- A ring on each face of an air piston that stops it against a flat metal wall.
- Datum: the floor of the piston's recess.
- Recess: 33 mm in diameter, 3 mm deep, widened to 34.2 mm over the first 1.1 mm. A 21 mm hole for a washer opens in the floor of one recess and must stay clear.
- At the stop, before the ring gives, piston and wall are 2 mm apart. They must never touch.
- An air channel 1.5 mm deep in each wall passes under the ring: at one end a slot 5 mm wide on both sides of the axis, at the other a round pocket 11 mm in diameter, centred 16.5 mm from the axis.
- Each stop brings 1.6 J, with up to 1,571 N of air force still pushing.
- It must hold without glue and be changeable by hand.
- Greased, oil-free air; no tooling money.
- 400 a year, two per cylinder.

The recess depth and the 2 mm gap add up to a thickness of 5 mm. What is left to choose is the material, the hole and the hold.

Polyurethane of 95 Shore A has a modulus of about 50 MPa. With a 32.8 mm outside and a 24 mm hole, the face is 393 mm² and the stiffness 50 × 393 / 5 = 3.9 kN/mm. The energy and the air then press it 1.4 mm, which leaves 0.6 mm between the metal faces. A 27 mm hole would use 1.8 mm. The walls' channels let the air past the ring, so its face needs no slots, but they take up to 44 mm² from under it. With that counted as lost, the ring with the 24 mm hole gives 1.5 mm and leaves 0.5 mm. The modulus is an estimate, so the stop has to be tested. The 24 mm hole also clears the washer's seat.

A rim 34 mm in diameter and 1 mm thick snaps past the 33 mm mouth into the undercut, with 0.1 mm of play all round. At 400 a year a mould isn't worth its price; the ring is turned and parted from tube in one chucking.

CAD program (CadQuery, mm):

```python
"""Bumper. Its rim stands on z = 0."""

import cadquery as cq

BUMPER_HOLE_D = 24
BUMPER_T = 5
RECESS_D, BARB, UNDERCUT_W, BUMPER_PLAY = 33, 0.5, 1.1, 0.1  # the bumper's rim snaps behind the recess's lip
BUMPER_D, RIM_D, RIM_T = RECESS_D - 2 * BUMPER_PLAY, RECESS_D + 2 * BARB, UNDERCUT_W - BUMPER_PLAY

bumper = cq.Workplane("XY").circle(BUMPER_D / 2).circle(BUMPER_HOLE_D / 2).extrude(BUMPER_T)
rim = cq.Workplane("XY").circle(RIM_D / 2).circle(BUMPER_HOLE_D / 2).extrude(RIM_T)

result = bumper.union(rim)
```
